Between a roller bar and the bracket that carries it on a tracked robot there is a 6 mm gap to fill. The filler also has to connect the two, because their screws don't line up.

From the middle of the bar: it is 18 mm wide and 196 mm long, with M2.5 threads in its top at 60.5 and 80.5 mm to each side. The bracket's foot lies above and is 108 mm long, 2.5 mm thick, with 2.8 mm holes at 23 and 49.5 mm to each side, for M2.5 x 8 screws from above. All holes are on the centre line.

The ground pushes the bar up with 165 N, at worst all of it 93.6 mm from the middle; hanging free, only the bar and its rollers pull down. Mud and water get in. Two in each robot, 200 a year.

Most of the load is pressure, which plastic stands easily; acetal also takes up little water, so the 6 mm stays 6 mm. A push at the bar's end tips it about the foot's end and pulls the far screw with 165 × 39.6 / 103.5 = 63 N, which a thread in acetal holds.

I rout it from 6 mm sheet, so the thickness needs no machining: 169 x 18 mm, as wide as the bar and long enough to carry the outermost screws.

The two sets of screws are separate. Four 2.8 mm clearance holes, at 60.5 and 80.5 mm, lie beyond the bracket's ends, so those heads rest on the spacer and pull the bar up against it. Four M2.5 threads, at 23 and 49.5 mm, take the bracket's screws, which enter by 5.5 mm and stay clear of the bar.

Three windows, 12 mm wide with 3.5 mm corners, lie between the bracket's screws and take out about a quarter of the weight.

CAD program (FreeCAD, mm):

```python
"""Rail spacer."""

import FreeCAD as App
import Part
from FreeCAD import Vector

CLEAR = {2: 2.3, 2.5: 2.8, 3: 3.4, 4: 4.5, 8: 8.3, 12: 12.3}
RAIL_W = 18
RAIL_SPACER, RAIL_SCREWS = (169, 6), (-80.5, -60.5, 60.5, 80.5)
SPACER_WINDOW, SPACER_WINDOWS = (12, 3.5), [(-36, 17), (0, 37), (36, 17)]  # width and radius; middles and lengths
BRACKET_SCREWS = (-49.5, -23, 23, 49.5)


def spacer_windows():
    width, radius = SPACER_WINDOW
    windows = []
    for x, length in SPACER_WINDOWS:
        window = Part.makeBox(length, width, RAIL_SPACER[1], Vector(x - length / 2, -width / 2, 0))
        corners = [e for e in window.Edges if abs(e.tangentAt(e.FirstParameter).z) > 0.9]
        windows.append(window.makeFillet(radius, corners))
    return windows


def hole(x, radius):
    return Part.makeCylinder(radius, RAIL_SPACER[1] + 2, Vector(x, 0, -1))


spacer = Part.makeBox(RAIL_SPACER[0], RAIL_W, RAIL_SPACER[1], Vector(-RAIL_SPACER[0] / 2, -RAIL_W / 2, 0))
for window in spacer_windows():
    spacer = spacer.cut(window)
for x in RAIL_SCREWS:
    spacer = spacer.cut(hole(x, CLEAR[2.5] / 2))
for x in BRACKET_SCREWS:
    spacer = spacer.cut(hole(x, 2.5 / 2))

result = spacer
Part.show(result)
```
